This piece closes the top of a moving hydraulic barrel round a fixed 160 mm chromed rod. Datum: the barrel's end face. Below it the barrel has an M180 × 2 thread for 20 mm, an undercut to 25 mm, then a 176 mm bore down to 51 mm. Outside diameter of the barrel: 190 mm. Above the face there is 60 mm of height and 220 mm of diameter free.

It must hold a guide ring 1.5 × 25 mm, a rod seal 160 × 170 × 8, a wiper 160 × 168 × 5, and an O-ring of 3 mm cord against the 176 bore. The guide ring takes 141 kN sideways. If the ram overruns, the piston's 166 mm shoulder strikes the lower end with 306 kN. It unscrews for new seals. Dusty hall; 30 a year.

The overrun decides the material. The piston meets a ring from 161.5 to 166 mm, about 1,160 mm², so 306 kN presses with 264 MPa. That is beyond mild steel; I take C45, zinc plated.

I start from hollow bar and turn it. The body goes 51 mm into the barrel, and a 15 mm rim of 200 mm diameter seats on the barrel's end. Sixteen millimetres of thread engage: 306 kN over π × 178 × 16 / 2 is 68 MPa in shear.

From the oil side the bore holds guide ring, seal and wiper in that order, so the wiper meets the dust first. The bore is 160.5 mm, so the steel stays clear of the rod. The O-ring sits near the lower end, below the thread.

Sixty flutes, 2 mm deep, give the spanner its grip. They are drilled in the blank and opened when the rim is turned down.

The part in build123d (millimetres):

```python
"""Gland. z = 0 is its lower end, on the oil side; z runs up, and the barrel's end face lies at z = 51."""

import math
from build123d import *

ROD_D = 160
GLAND_D = 200
GLAND_RIM = 15
GLAND_L = 66
GLAND_THREAD = 180
GLAND_LAND = 176
GLAND_NOTCHES = 60
GLAND_FLUTE_D, GLAND_FLUTE_PCD = 6, GLAND_D + 2
GLAND_NOSE = 29
ROD_RING, ROD_SEAL, WIPER = (ROD_D + 3, 10, 35), (ROD_D + 10, 41, 49), (ROD_D + 8, 57, 62)
UP = (0, 0, 1)
RIGHT = (1, 0, 0)
BACK = (0, 1, 0)


def facing(origin, z_dir, x_dir=None):
    """A place whose own z points along z_dir."""
    return Location(Plane(origin, x_dir=x_dir or (BACK if abs(z_dir[0]) > 0.9 else RIGHT), z_dir=z_dir))


def polar(r, angle):
    return r * math.cos(math.radians(angle)), r * math.sin(math.radians(angle))


def ring(d, count, z, start=0):
    return [(*polar(d / 2, start + 360 * k / count), z) for k in range(count)]


CUT, BASE = Mode.SUBTRACT, (Align.CENTER, Align.CENTER, Align.MIN)


def rod(d, length, points=((0, 0, 0),), way=UP, mode=Mode.ADD):
    """Cylinders that start at the points and run along way."""
    with Locations(*[facing(p, way) for p in points]):
        Cylinder(d / 2, length, align=BASE, mode=mode)


def bore(d, length, points=((0, 0, 0),), way=UP):
    rod(d, length, points, way, CUT)


def turned(*corners):
    """A section (diameter, z) for revolving about z; a third number chamfers that corner."""
    with BuildSketch() as sketch:
        Polygon(*[(c[0] / 2, c[1]) for c in corners], align=None)
        for size in {c[2] for c in corners if len(c) > 2}:
            chamfer([v for v in sketch.vertices() if any(c[2:] == (size,) and math.dist((c[0] / 2, c[1]), (v.X, v.Y)) < 1e-4 for c in corners)], size)
    return Plane.XZ * sketch.sketch


def spin(*corners, mode=Mode.ADD):
    revolve(turned(*corners), Axis.Z, mode=mode)


def groove(d, floor, z0, z1):
    """The corners of a groove in a diameter d, met at z0 first."""
    return (d, z0), (floor, z0), (floor, z1), (d, z1)


O_DEPTH = 4.7
O_WIDTH = 4


def o_groove(seat, z):
    return groove(seat - 0.1, seat - O_DEPTH, z - O_WIDTH / 2, z + O_WIDTH / 2)


with BuildPart() as p:
    inside, rim = ROD_D + 0.5, GLAND_L - GLAND_RIM
    spin((inside, 0, 0.5), (GLAND_LAND - 0.1, 0, 1), *o_groove(GLAND_LAND, 6), (GLAND_LAND - 0.1, GLAND_NOSE), (GLAND_THREAD, GLAND_NOSE, 1.5), *groove(GLAND_THREAD, GLAND_THREAD - 3, rim - 4, rim)[:3],
         (GLAND_D, rim, 0.5), (GLAND_D, GLAND_L, 0.5), (inside, GLAND_L, 0.5), *groove(inside, *WIPER)[::-1], *groove(inside, *ROD_SEAL)[::-1], *groove(inside, *ROD_RING)[::-1])
    bore(GLAND_FLUTE_D, GLAND_RIM, ring(GLAND_FLUTE_PCD, GLAND_NOTCHES, rim))  # flutes for the spanner

result = p.part
```
